A robot's forearm needs a middle length between its elbow housing and its round neck. Sizes are in mm from the roll axis and the elbow joint face.

- The elbow's face is at 0 and the neck's at 146.
- Elbow end: four M5 screws come through at ±23 across and ±33 up. A locating ring, 70 across, reaches 6 in from the joint face and stays in this part.
- Neck end: a spigot 76 across and 4 long; four M4 screws at ±33 across and ±30 up.
- A drive tube 32 across turns along the axis.
- The outside runs on flush from the elbow (105 wide, 52.5 above the axis, 83 below) to the neck, about 105 round.
- Worst load: about 670 N m of bending when the elbow hits its end stop, and 44 N m of twist.
- It is wiped with damp cloths. Make 400 a year.

The outside changes from a deep box to a round, and the inside should follow it to save weight. That calls for a cored sand casting in A356, faced, bored and tapped at both ends.

The round part of the wall is about 4.5 mm thick. Taken alone, as a tube 105 mm outside and 96 mm inside, it has a section modulus of 34,200 mm³, so the stop blow gives 670,000 / 34,200 = 20 MPa. Stiffness and casting set the wall, not strength.

Thick flanges at both ends take threads 11.5 mm deep. The floor under the core follows the slope of the skin and is about 11 to 13 mm thick, thickest at the elbow flange, so that the flange can feed it as the metal freezes.

At the elbow end a 70 mm bore, 6 mm deep, takes the locating ring against a shoulder. At the neck end a 76 mm bore is 5 mm deep, so the 4 mm spigot never bottoms and the faces close.

CAD program (CadQuery, mm):

```python
"""Forearm tube. X runs toward the neck, Y across and Z up; the elbow joint face is at X = 89 and the roll axis at Y = 0, Z = 45."""

import math
import cadquery as cq

PX = 1
NX = -1


def polar(radius, angle, centre=(0, 0)):
    return (centre[0] + radius * math.cos(math.radians(angle)), centre[1] + radius * math.sin(math.radians(angle)))


def four(u, v, centre=(0, 0)):
    return [(centre[0] + a * u, centre[1] + b * v) for a, b in ((1, 1), (-1, 1), (-1, -1), (1, -1))]


def on_x(spots, x):
    return [(x, y, z) for y, z in spots]


ELBOW_RISE = 45
STOCK = 2
LEAD_IN = 0.5
PITCH = {3: 0.5, 4: 0.7, 5: 0.8, 6: 1.0, 8: 1.25}
RUN_OUT, DRILL_POINT = 3, 140  # pitches drilled below a thread; degrees
ELBOW_FRONT = 89
TUBE_FRONT = 235
RIB_END = 254
FOREARM_ROWS = [(-62, 51, -50, 90, 20, 2), (-22, 51.5, -52, 91, 20, 2), (40, 50, -45, 89, 17, 2), (ELBOW_FRONT, 48, -38, 87, 13, 2), (125, 47, -30, 86.5, 12, 2), (190, 45.5, 3, 85.5, 10.5, 2), (RIB_END, 45, 5, 85, 10, 2)]
FOREARM_R = 52.5
FOREARM_ROUND = [(43, -52), (50, -12), (FOREARM_R, 66), (FOREARM_R, 238), (50, 306)]  # radius and x
FOREARM_SCOOPS = [(184, FOREARM_R, 62, 3), (212, 51, 72, 3.7)]  # the top falls toward the wrist: x, height above the roll axis, radius and slope
ELBOW_WALL = 4.5
FOREARM_SCREWS, NECK_SCREWS = four(23, 33, (0, ELBOW_RISE)), four(33, 30, (0, ELBOW_RISE))
CARRIER = 70
CARRIER_X = (85, 95)
TUBE_BORE = 64
TUBE_FLANGE = 16
NECK_PILOT = 76


def heading(angle):
    """A direction in the plane of the arm."""
    x, z = polar(1, angle)
    return cq.Vector(x, 0, z)


def runs(circles):
    """The straight runs of a line wrapped anticlockwise round circles (u, v, radius)."""
    out = []
    for (u0, v0, r0), (u1, v1, r1) in zip(circles, circles[1:] + circles[:1]):
        angle = math.degrees(math.atan2(v1 - v0, u1 - u0) - math.acos((r0 - r1) / math.hypot(u1 - u0, v1 - v0)))
        out.append((polar(r0, angle, (u0, v0)), polar(r1, angle, (u1, v1)), angle, (u1, v1, r1)))
    return out


def turned(profile, at=(0, 0, ELBOW_RISE), way=PX):
    """A profile of (radius, height), closed to its axis and revolved about a line along X."""
    filled = [(0, profile[0][1]), *profile, (0, profile[-1][1])]
    return (
        cq.Workplane("XY", origin=at)
        .polyline([(way * height, radius) for radius, height in filled])
        .close()
        .revolve(360, (0, 0, 0), (1, 0, 0))
    )


def section(x, half, z0, z1, r, crown):
    """A rounded section across X with a ridge at the parting."""
    y, low, high = half - r, z0 + crown + r, z1 - crown - r
    path = runs([(y, high, r), (0, z1, 0), (-y, high, r), (-y, low, r), (0, z0, 0), (y, low, r)])
    line = cq.Workplane("YZ", origin=(x, 0, 0)).moveTo(*path[0][0])
    for (_, end, angle, (u, v, radius)), (onward, _, turned_to, _) in zip(path, path[1:] + path[:1]):
        line = line.lineTo(*end)
        if radius:
            sweep = (turned_to - angle) % 360
            line = line.threePointArc(polar(radius, angle + sweep / 2, (u, v)), onward)
    return line.close().val()


def lofted(rows):
    return cq.Workplane(obj=cq.Solid.makeLoft([section(*row) for row in rows], True))


def sink(body, points, way, profile):
    """Cuts a revolved profile in at each point; way points out of the metal."""
    for point in points:
        body = body.cut(turned(profile, point, way))
    return body


def bore(body, point, way, d, depth, above=3):
    """A seat whose floor lies at the point, with a lead-in where it leaves the metal."""
    return sink(body, [point], way, [(d / 2 + LEAD_IN, depth + above), (d / 2 + LEAD_IN, depth), (d / 2, depth - LEAD_IN), (d / 2, 0)])


def tap(body, points, way, size, depth):
    core, floor = (size - PITCH[size]) / 2, depth + RUN_OUT * PITCH[size]
    point = [(core, -depth), (core, -floor), (0.01, -floor - core / math.tan(math.radians(DRILL_POINT / 2)))]
    return sink(body, points, way, [(size / 2, 0.5), (size / 2, -depth)] + point)


def forearm_form():
    """The outside of elbow housing, tube and neck: a tapering box whose corners run on as ribs along a round."""
    form = turned(FOREARM_ROUND)
    for x, high, radius, slope in FOREARM_SCOOPS:
        way = heading(-slope)
        start = cq.Vector(x, 0, ELBOW_RISE + high - radius) - way * 300
        form = form.intersect(cq.Workplane(cq.Plane(start, (0, 1, 0), way)).circle(radius).extrude(450))
    return form.union(lofted(FOREARM_ROWS))


def tube_skin():
    """That outside between the two machined faces."""
    length = cq.Workplane("YZ", origin=(ELBOW_FRONT, 0, ELBOW_RISE)).rect(200, 200).extrude(TUBE_FRONT - ELBOW_FRONT)
    return forearm_form().intersect(length)


def tube_room():
    r, x0, x1 = FOREARM_R - ELBOW_WALL, ELBOW_FRONT + TUBE_FLANGE, TUBE_FRONT - TUBE_FLANGE
    room = turned([(TUBE_BORE / 2, ELBOW_FRONT - 5), (TUBE_BORE / 2, x0 - 5), (r, x0 + 6), (r, FOREARM_SCOOPS[0][0]), (r - 2, x1 - 4), (NECK_PILOT / 2 - STOCK, x1 + 4), (NECK_PILOT / 2 - STOCK, TUBE_FRONT + 5)])
    # the floor follows the skin's knee and is thickest at the flange, which feeds it
    return room.union(lofted([(x0, 42, -21, 40, 10, 1), (FOREARM_ROWS[4][0], 41, -18, 40, 10, 1), (168, 39, 4, 40, 10, 1)]))


tube = tube_skin().cut(tube_room())
tube = bore(tube, (CARRIER_X[1], 0, ELBOW_RISE), NX, CARRIER, CARRIER_X[1] - ELBOW_FRONT)
tube = bore(tube, (TUBE_FRONT - 5, 0, ELBOW_RISE), PX, NECK_PILOT, 5)
tube = tap(tube, on_x(FOREARM_SCREWS, ELBOW_FRONT), NX, 5, 11.5)
tube = tap(tube, on_x(NECK_SCREWS, TUBE_FRONT), PX, 4, 11.5)

result = tube
```
